- Two of these hold a 42 kg battery on its tray in a field robot, even if the robot tips over: 206 N each.
- Datum: the top of a 40 mm wide cross tube, on the battery's centre line.
- The battery stands on a 2 mm tray floor, and is 260 wide and 200 high.
- Self-adhesive foam, 30 wide and 6 thick, lies between strap and battery on the top and both sides. It should end up squeezed to 4 mm.
- The tube has M6 threads 146 mm to each side.
- A chain guard's foot starts 159 mm out.
- 100 a year. The strap must come off with hand tools when the battery is changed.

The inside follows from battery and foam: 268 mm between the legs and 206 mm under the top. Tightening the feet down to the tube then squeezes the foam to its 4 mm, and nobody has to judge a tension, as with a webbing strap.

It is a 30 mm strip of 2 mm S235, as wide as its foam, lasered flat and bent four times into a hat.

The feet reach 156 mm out, 3 mm short of the guard, with a 6.6 mm hole for each M6 screw. If the battery hangs in the strap, each leg pulls with 103 N, 11 mm from its screw. That bends the foot with 1,130 N mm, or 73 MPa across its hole.

Powder coating finishes it.

CAD program (build123d, mm):

```python
"""Battery strap."""

from collections import namedtuple
from math import dist, radians, tan
from build123d import *

Bore = namedtuple("Bore", "at along d depth kind sink", defaults=("through", 0))
PITCH = {2: 0.4, 3: 0.5, 4: 0.7, 5: 0.8, 6: 1, 8: 1.25, 10: 1.5, 12: 1, 20: 2.5, 9.73: 0.907, 13.16: 1.337, 26.44: 1.814}
CLEAR = {2: 2.4, 3: 3.4, 4: 4.5, 5: 5.5, 6: 6.6, 8: 9, 10: 11}
UP = (0, 0, 1)
DOWN = (0, 0, -1)
SIDES = (1, -1)  # right, left
STRAP_SCREW_X = 146
BATTERY, TRAY_T, STRAP_W = (260, 480, 200), 2, 30
BATTERY_PAD, SIDE_PAD, FOAM_LEFT = (240, STRAP_W, 6), (150, STRAP_W, 6), 2 / 3  # foam is squeezed by a third
PAD_GAP = FOAM_LEFT * SIDE_PAD[2]


def place(at, z=UP, x=None):
    return Plane(at, x_dir=x, z_dir=z).location


def broken(points):
    """A profile of (r, z) corners; a third number is that corner's chamfer."""
    out = []
    for k, (r, z, *size) in enumerate(points):
        if not size:
            out.append((r, z))
            continue
        for other in (points[k - 1], points[(k + 1) % len(points)]):
            share = size[0] / dist((r, z), other[:2])
            out.append((r + (other[0] - r) * share, z + (other[1] - z) * share))
    return out


def half_section(points):
    """The sketch to revolve about z."""
    with BuildSketch(Plane.XZ) as sketch:
        with BuildLine():
            Polyline(*broken(points), close=True)
        make_face()
    return sketch.sketch


def turned(points):
    with BuildPart() as part:
        revolve(half_section(points), Axis.Z)
    return part.part


def core_of(hole):
    """The drill that goes before a tap or reamer, and its depth to the shoulder."""
    if "tapped" in hole.kind:
        return round(hole.d - PITCH[hole.d] + 0.01, 1), hole.depth + 1.7 * PITCH[hole.d] * ("blind" in hole.kind)
    if "reamed" in hole.kind:
        return round(hole.d - 0.2, 1), hole.depth + 0.8 * ("blind" in hole.kind)
    return hole.d, hole.depth


def drill(holes):
    """Cuts holes into the piece that is being built. Blind ones end in the drill's point."""
    for hole in holes:
        (core, deep), r = core_of(hole), hole.d / 2
        mouth = [(hole.sink / 2, -0.5), (hole.sink / 2, 0), (r, hole.sink / 2 - r)] if hole.sink else [(r, -0.5)]
        step = [(core / 2, hole.depth), (core / 2, deep)] if deep > hole.depth else []
        tip = deep + 0.3 * core * ("blind" in hole.kind)
        add(place(hole.at, hole.along) * turned([(0, -0.5), *mouth, (r, hole.depth), *step, (0, tip)]), mode=Mode.SUBTRACT)


def flat_holes(spots, d, thickness, kind="through", sink=0):
    return [Bore((x, y, thickness), DOWN, d, thickness, kind, sink) for x, y in spots]


def folded(points, thickness):
    """The section of a bent sheet along its centre line; each bend's inside radius is one thickness."""
    corners = [Vector(p) for p in points]
    ways = [(b - a).normalized() for a, b in zip(corners, corners[1:])]
    leads = [0, *(1.5 * thickness * tan(radians(a.get_angle(b)) / 2) for a, b in zip(ways, ways[1:])), 0]
    with BuildSketch() as sketch:
        with BuildLine():
            ends = []
            for half in (thickness / 2, -thickness / 2):
                flats = [(corners[k] + way * leads[k] + Vector(-way.Y, way.X) * half, corners[k + 1] - way * leads[k + 1] + Vector(-way.Y, way.X) * half) for k, way in enumerate(ways)]
                for flat in flats:
                    Line(*flat)
                for way, before, after in zip(ways, flats, flats[1:]):
                    TangentArc(before[1], after[0], tangent=way)
                ends.append((flats[0][0], flats[-1][1]))
            for end in zip(*ends):
                Line(*end)
        make_face()
    face = sketch.sketch.face()
    return face if face.normal_at().Z > 0 else -face


STRAP_H = TRAY_T + BATTERY[2] + FOAM_LEFT * BATTERY_PAD[2]

leg, top, foot = BATTERY[0] / 2 + PAD_GAP + TRAY_T / 2, STRAP_H + TRAY_T / 2, STRAP_SCREW_X + 10
line = [(-foot, TRAY_T / 2), (-leg, TRAY_T / 2), (-leg, top), (leg, top), (leg, TRAY_T / 2), (foot, TRAY_T / 2)]
with BuildPart() as part:
    extrude(Plane.XZ * folded(line, TRAY_T), amount=STRAP_W / 2, both=True)
    drill(flat_holes([(s * STRAP_SCREW_X, 0) for s in SIDES], CLEAR[6], TRAY_T))

result = part.part
```
